Behind a servo motor's rear housing an encoder turns in the open, and this part closes it off from dust and knocks. The housing ends in a 70 mm square rim, 3 mm wide round a 64 mm opening, with a gasket squeezed to 0.4 mm on it and four M3 threads at (30.5, 20.5) from the axis and its quarter turns; from the gasket's outer face, the encoder's 35 mm case stands out 6.4 mm, its 15 mm hub, running at 6000 rpm, 11.9 mm, and its plug reaches 24 mm from the axis. We need 20,000 a year, from a tool that opens in one straight line.

A closed box with screw columns at this volume suits an A380 die casting, drafted 1° outside and 2° inside so that the tool opens along the axis. The box is 16.5 mm deep with a 2.4 mm end wall, which leaves 14.1 mm inside and 2.2 mm behind the spinning hub.

Four columns of 7.6 mm, joined to the walls, carry 3.6 mm holes right through, so the screws clamp from the end face straight down onto the gasket. Only the rim is faced, since only it has to seal.

A flat gasket can't centre the cover. Four tabs, 4 mm wide and 2 thick, therefore reach 2.5 mm into the housing's opening with about 0.2 mm of play a side. The outside is 69.8 mm square.

The model, in CadQuery:

```python
"""Encoder cover."""

import math
import cadquery as cq

frame = 70
corner_r = 6
rear_end = 123.2
cover_end = 140.1
stock, draft, core_draft = 0.4, 1, 2  # castings: machining stock, draft outside and on cores
rear_wall = 3
gasket_t, gasket_squeeze = 0.5, 0.1  # 60 Shore A; 0.5 Nm on the four screws sets the squeeze
cover_at = rear_end + gasket_t - gasket_squeeze
cover_l, cover_size, cover_edge_r = cover_end - cover_at, 69.8, 1.5
cover_wall = 2.4
cover_spot = (30.5, 20.5)
cover_hole = 3.6
cover_boss_d = 7.6
guide_w, guide_t, guide_l, guide_y = 4, 2, 2.5, -11  # tabs that centre the cover
guide_x = frame / 2 - rear_wall - 0.2


def pinwheel(*spots):
    """The spots and their copies at each quarter turn."""
    return [(x * c - y * s, x * s + y * c) for c, s in ((1, 0), (0, 1), (-1, 0), (0, -1)) for x, y in spots]


def lean(height, angle=core_draft):
    return height * math.tan(math.radians(angle))


def core_section(z):
    """The outline of the core at a height, with its notches for the bosses and ribs."""
    grown = lean(z + stock)
    wall = cover_size / 2 - cover_wall - grown
    corner = corner_r - cover_wall - grown
    root = 1.4  # fillet where bosses and ribs meet the wall
    boss_x, boss_y = cover_spot
    boss_r = cover_boss_d / 2 + grown
    rib_x = guide_x - guide_t - 0.1 - grown  # ribs under the tabs
    rib_r = 0.8 + grown
    rib_low = guide_y - guide_w / 2 - 0.1 - grown
    rib_high = guide_y + guide_w / 2 + 0.1 + grown

    # one side, as pairs: the end of a line, then the end of the arc that follows it
    side = [
        (wall, rib_low - root), (wall - root, rib_low),
        (rib_x + rib_r, rib_low), (rib_x, rib_low + rib_r),
        (rib_x, rib_high - rib_r), (rib_x + rib_r, rib_high),
        (wall - root, rib_high), (wall, rib_high + root),
        (wall, boss_y - boss_r - root), (wall - root, boss_y - boss_r),
        (boss_x, boss_y - boss_r), (boss_x, boss_y + boss_r),
        (wall - root, boss_y + boss_r), (wall, boss_y + boss_r + root),
        (wall, wall - corner), (wall - corner, wall),
    ]
    points = pinwheel(*side)
    outline = cq.Workplane("XY", origin=(0, 0, z)).moveTo(*points[-1])
    for line_end, arc_end in zip(points[::2], points[1::2]):
        outline = outline.lineTo(*line_end).tangentArcPoint(arc_end, relative=False)
    return outline.close().val()


def cover_casting():
    depth = cover_l - cover_wall
    core = cq.Workplane(obj=cq.Solid.makeLoft([core_section(-stock), core_section(depth)], True))
    core = core.faces(">Z").edges().fillet(0.9)

    casting = (
        cq.Workplane("XY", origin=(0, 0, -stock))
        .rect(cover_size - 2 * corner_r, cover_size - 2 * corner_r)
        .offset2D(corner_r)
        .extrude(cover_l + stock, taper=draft)
        .faces(">Z")
        .edges()
        .fillet(cover_edge_r)
        .cut(core)
    )

    guide_r = 0.7
    guide = (
        cq.Workplane(cq.Plane((guide_x - guide_t / 2, guide_y, -stock), (1, 0, 0), (0, 0, -1)))
        .rect(guide_t - 2 * guide_r, guide_w - 2 * guide_r)
        .offset2D(guide_r)
        .extrude(guide_l, taper=4)
    )
    for turn in range(4):
        casting = casting.union(guide.rotate((0, 0, 0), (0, 0, 1), 90 * turn))
    return casting


# the faced rim
rim = (
    cq.Workplane("XY")
    .rect(2 * frame, 2 * frame)
    .rect(frame - 2 * rear_wall - 0.2, frame - 2 * rear_wall - 0.2)
    .extrude(-stock)
)
spot_faces = cq.Workplane("XY").pushPoints(pinwheel(cover_spot)).circle(6).extrude(-stock)
holes = (
    cq.Workplane("XY")
    .pushPoints(pinwheel(cover_spot))
    .circle(cover_hole / 2)
    .extrude(2 * cover_l, both=True)
)

result = cover_casting().cut(rim.union(spot_faces)).cut(holes)
```
